At the end of a toy's stamping arm, this piece joins the hammer to the arm at a right angle. The arm ends in a flat face, 19.5 mm square, with a central peg, 15.6 mm across and 18 mm long, which tapers by 1° a side after 2.6 mm. The hammer is a bar 20 mm thick and 39 mm wide, with a 16.4 mm hole through its thickness whose mouths are rounded by 2 mm. That hole's centre must lie 40 mm beyond the arm's face and 4 mm from the arm's axis toward the hammer's foot, so that the foot reaches the floor. The floor pushes back with 0.4 N at rest and more in the blow. A child pushes both joints together with at most 30 N and undoes them without tools, many times. 50,000 a year, indoors.

Both joints work by bending the piece itself, so I choose HDPE, which takes repeated flexing, and injection mould it in one.

The arm's end is a square socket, 15.45 mm across the flats at its mouth, which presses the peg by 0.15 mm there and by 0.2 mm where the peg's taper starts. Behind each flat is a pocket that leaves a wall 0.8 mm thick at the mouth and 1.2 mm at the bottom, free to spring.

The hammer's end has two jaws 20.1 mm apart. The slot's floor, 20.5 mm from the arm's face, meets the bar's edge and keeps it square. A nub on each jaw, 18.6 mm across, snaps into the mouth of the hole. It is 1.0 mm high in the middle, where it should resist the blow, and its crest falls by 4° both ways. The outer slope leads the bar in. The inner one spares the jaws near their stiff root, which has a 2 mm round.

Slot and nubs lie 4 mm off the axis, as the foot needs, and the jaws' 30 mm round is centred on the nubs. On the axis, that round would end the jaws at 11.1 mm toward the foot, and the nubs need 13.3 mm: the flank that meets the blow would be cut off in the middle, and the hammer would bear on what is left beside it, about 0.7 mm high. As it is, the jaws reach 15.1 mm and carry the whole nub. The floor between socket and slot fills both the socket's round and the jaws', or the ends of two pockets would be left under a skin of 0.2 mm. I estimate 18 to 23 N to snap on, to be tested.

CAD program (build123d, mm):

```python
"""Clip. The socket opens at z = 0. The nubs of its two jaws snap into a rod's hole; +Y is toward the hammer's foot."""

from math import radians, sqrt, tan
from build123d import *

PITCH = 40
BREAK = 0.3  # a broken edge
DRAFT = 0.7
SLANT = tan(radians(DRAFT))
FIT_DRAFT = 0.6  # on the socket and its pockets
ROOT_R = 0.5  # in the two sharp corners of each pocket
ROD_W = 39
SOCKET_L = 18.3
CLIP_D, CLIP_L = 30, 52
CUP_L, CUP_EDGE, CUP_STEP = 18.5, 4, 0.15
CUP_SOCKET_W, CUP_CORNER, CUP_LEAF = 15.45, 2.5, 0.8  # a square socket whose four walls spring
CUP_POCKETS_W, CUP_POCKET_R = 19.2, 2.5  # the pockets behind them lie within this square
JAW_GAP, JAW_ROOT_R, JAW_TIP_R = 20.1, 2, 3.5
NUB_D, NUB_H, NUB_RAMP = 18.6, 1, 50
NUB_LEAD = 4  # the crest slopes both ways: it leads the rod in, and is low toward the root, where the jaw is stiff
HAMMER_DROP = 4  # jaws, slot and nubs lie so far off the clip's axis, toward the hammer's foot, so that the foot reaches the floor


def profile(points, plane=Plane.XZ):
    """A closed outline through the points (u, v); a third number rounds that corner."""
    with BuildSketch() as sketch:
        with BuildLine():
            Polyline(*[p[:2] for p in points], close=True)
        make_face()
        for u, v, *radius in points:
            if radius:
                fillet(sketch.vertices().sort_by_distance((u, v, 0))[0], radius[0])
    return plane * sketch.sketch


def turned(points):
    """The profile (radius, height) revolved about Z."""
    with BuildPart() as body:
        revolve(profile(points), Axis.Z)
    return body.part


def jaw_slot(width, floor):
    """The room between the jaws; it opens a little toward both sides, for draft."""
    with BuildPart() as slot:
        for y in (-CLIP_D, 0, CLIP_D):
            draft = abs(y) * SLANT
            with BuildSketch(Plane.XZ.offset(y)):
                with Locations((0, floor - draft)):
                    RectangleRounded(width + 2 * draft, CLIP_L, JAW_ROOT_R, align=(Align.CENTER, Align.MIN))
        loft(ruled=True)
    return slot.part


def cup_socket():
    """Cutter for the clip's socket from z = 0 up. Four thin walls grip the peg; the pocket behind each lies under a corner of the arm's square face."""
    out = CUP_POCKETS_W / 2
    near = (CUP_SOCKET_W / 2 + CUP_LEAF) * sqrt(2) - out
    with BuildPart() as pocket:
        extrude(profile([(near, out, ROOT_R), (out, near, ROOT_R), (out, out, CUP_POCKET_R)], Plane.XY), SOCKET_L, dir=(0, 0, 1), taper=FIT_DRAFT)
    with BuildPart() as socket:
        with BuildSketch():
            RectangleRounded(CUP_SOCKET_W, CUP_SOCKET_W, CUP_CORNER, rotation=45)
        extrude(amount=SOCKET_L, taper=FIT_DRAFT)
        with PolarLocations(0, 4):
            add(pocket.part)
    return socket.part


r, floor = CLIP_D / 2, PITCH - ROD_W / 2
cup = turned([(0, 0), (r - CUP_STEP - CUP_L * SLANT, 0, CUP_EDGE), (r - CUP_STEP, CUP_L), (r, CUP_L), (r, floor), (0, floor)])  # up to the slot's floor, to cover all four pockets
jaws = turned([(0, CUP_L), (r, CUP_L), (r, CLIP_L, JAW_TIP_R), (0, CLIP_L)])  # centred on the nubs, to carry them whole
crest, top = jaw_slot(JAW_GAP - 2 * NUB_H, floor), NUB_H + BREAK
with BuildPart() as nub:
    with Locations(Location((JAW_GAP / 2, 0, PITCH), (0, -90, 0))):
        add(turned([(0, -BREAK), (NUB_D / 2, -BREAK), (NUB_D / 2, 0), (NUB_D / 2 - top / tan(radians(NUB_RAMP)), top), (0, top)]).rotate(Axis.Z, 90))
    for lead in (NUB_LEAD, -NUB_LEAD):
        add(crest.rotate(Axis((JAW_GAP / 2 - NUB_H, 0, PITCH), (0, 1, 0)), lead), mode=Mode.SUBTRACT)
with BuildPart() as gap:
    add(jaw_slot(JAW_GAP, floor))
    add([nub.part, nub.part.mirror(Plane.YZ)], mode=Mode.SUBTRACT)
with BuildPart() as clip:
    add(cup)
    add(Pos(0, HAMMER_DROP) * jaws)
    add(Pos(0, HAMMER_DROP) * gap.part, mode=Mode.SUBTRACT)
    add(cup_socket(), mode=Mode.SUBTRACT)

result = clip.part
```
